Job: hold a boat's camera so that a person can tilt it by hand, 30° up or down, and clamp it there. All sizes are from the middle of the tilt axis.

- Camera body: 128 mm wide, 36 mm deep, 40 mm high, 0.28 kg. An M5 thread lies in each end on the axis.
- A 1 mm friction washer goes on each end; knobs with M5 studs clamp from outside.
- An M3 screw with a 5.5 mm head stands out of the starboard end, 12 mm above the axis. It is meant as the tilt stop.
- Two lens rims, 38 mm in diameter, lie 45 mm each side of the middle, from 28 to 38 mm ahead of the axis.
- The seat below is level, 34 mm down, with two M4 holes 44 mm apart under the axis. It ends 15 mm ahead of the axis; beyond that the space below is free.
- Allow three times the camera's weight, in any direction, outdoors.
- Production is ten a year.

Two ears joined by a base can be one folded strip, so I laser-cut it from 2 mm aluminium 5052-H32 and fold both ears up. Powder coat protects it outdoors.

The ears stand 130 mm apart inside, which is the camera and its two washers. The knobs spring them in and squeeze the washers. Each ear ends in a 19 mm radius round a 5.5 mm hole.

A curved slot, 5.9 mm wide on a 12 mm radius, takes the stop screw's head. Its ends stop the camera at 30° each way. Both ears have the slot, so the yoke fits either way round.

The strip is only 30 mm wide. At full downward tilt the lens rims swing down just ahead of the base, and clear its edge by about 1 mm; a wider strip would be hit.

A sideways 8.2 N, taken by one ear at 32 mm above its root, gives 13 MPa.

The part in build123d (millimetres):

```python
"""Camera yoke."""

from math import degrees
from build123d import *

CLEAR = {3: 3.4, 4: 4.5, 5: 5.5, 6: 6.6, 8: 8.5, 12: 12.5, 16: 16.5}
BRACKET_Z1 = 686
TILT_Z = 720
TILT = 30
CAMERA = (36, 128, 40)
YOKE_T = 2
YOKE_L = 30
YOKE_HEAD_R = 19
YOKE_BOLT_Y = 22
STOP_R = 12  # radius of the tilt stop
STOP_SLOT = 5.9
YOKE_Y = CAMERA[1] / 2 + 1
CAP_HEAD = {3: (5.5, 3, 2.5), 4: (7, 4, 3), 5: (8.5, 5, 4), 6: (10, 6, 5)}
SIDES = (-1, 1)
YOKE_DROP = BRACKET_Z1 - TILT_Z


def yoke_ear():
    """An ear about the tilt axis, down to its bend. The curved slot limits the tilt."""
    swing = TILT - degrees((STOP_SLOT - CAP_HEAD[3][0]) / 2 / STOP_R)
    with BuildSketch() as ear:
        Circle(YOKE_HEAD_R)
        Rectangle(YOKE_L, -YOKE_DROP - 2 * YOKE_T, align=(Align.CENTER, Align.MAX))
        Circle(CLEAR[5] / 2, mode=Mode.SUBTRACT)
        SlotArc(Edge.make_circle(STOP_R, start_angle=90 - swing, end_angle=90 + swing), STOP_SLOT, mode=Mode.SUBTRACT)
    return ear.sketch


with BuildPart() as yoke:
    with BuildSketch(Plane.YZ):
        with Locations((0, YOKE_DROP)):
            RectangleRounded(2 * (YOKE_Y + YOKE_T), 10 * YOKE_T, 2 * YOKE_T, align=(Align.CENTER, Align.MIN))
        with Locations((0, YOKE_DROP + YOKE_T)):
            RectangleRounded(2 * YOKE_Y, 10 * YOKE_T, YOKE_T, align=(Align.CENTER, Align.MIN), mode=Mode.SUBTRACT)
    extrude(amount=YOKE_L / 2, both=True)
    split(bisect_by=Plane.XY.offset(YOKE_DROP + 2 * YOKE_T), keep=Keep.BOTTOM)
    for side in SIDES:
        extrude(Plane.XZ.offset(-side * YOKE_Y) * yoke_ear(), amount=YOKE_T, dir=(0, side, 0))
    with Locations(*[(0, s * YOKE_BOLT_Y) for s in SIDES]):
        Hole(CLEAR[4] / 2)

result = yoke.part
```
